- Ties together the two inner side plates of a rowing machine's seat carriage and anchors the roller axles.
- The plates are 3 mm steel, parallel, with 93 mm between their facing sides. At each axle both have a 10.3 mm hole on one line.
- An M10 axle bolt comes in from each side. Past the plate's inner face it has 13 mm of length left at the four upper rollers and 11 mm at the two lower ones. The bolts must tighten against this part.
- It keeps the plates square while the user, up to 150 kg, shifts from side to side.
- Indoors, near sweat.
- Three per carriage, 9,000 a year; one design for all three places.

Two bolts that meet on one line, and plates that need a fixed distance, make this a tube with a thread in each end. It is mild steel, faced to 93 mm, tapped M10 from both sides and zinc plated against sweat.

The bore is 8.5 mm, which is the tapping size for M10, so tube of that bore needs no drilling. Each thread is 17 mm deep. The longest bolt enters 13 mm, so it always tightens on the plate and never on the end of its thread. The shortest enters 11 mm, still more than one diameter.

The outside is 14 mm, which leaves 2 mm of wall round the thread. The end face bears on the plate round its 10.3 mm hole with about 70 mm², so each 10 kN of bolt tension presses it with some 140 MPa. Mild steel yields at 235, which is reached at about 16 kN. The usual 50 Nm for an M10 bolt of class 8.8 gives some 25 kN, or 350 MPa, and would crush the end. The axle bolts must therefore be tightened to 20 Nm only, which gives about 10 kN.

The model, in FreeCAD:

```python
"""Cross spacer."""

import FreeCAD as App
import Part
from FreeCAD import Vector

TRACK = 70  # from the middle to each rail
PLATE = 3
ROLLER_W = 32
SHIM = 4.5
SPACER_D = 14
HUB = ROLLER_W / 2 + SHIM

CROSS_HALF, SPACER_CORE = TRACK - HUB - PLATE, 8.5
TAP_D, TAP_DEPTH = 10, 17

body = Part.makeCylinder(SPACER_D / 2, CROSS_HALF)
core = Part.makeCylinder(SPACER_CORE / 2, CROSS_HALF)
tap = Part.makeCylinder(TAP_D / 2, TAP_DEPTH, Vector(0, 0, CROSS_HALF - TAP_DEPTH))
half = body.cut(core).cut(tap)

result = half.fuse(half.mirror(Vector(0, 0, 0), Vector(0, 0, 1)))
Part.show(result)
```
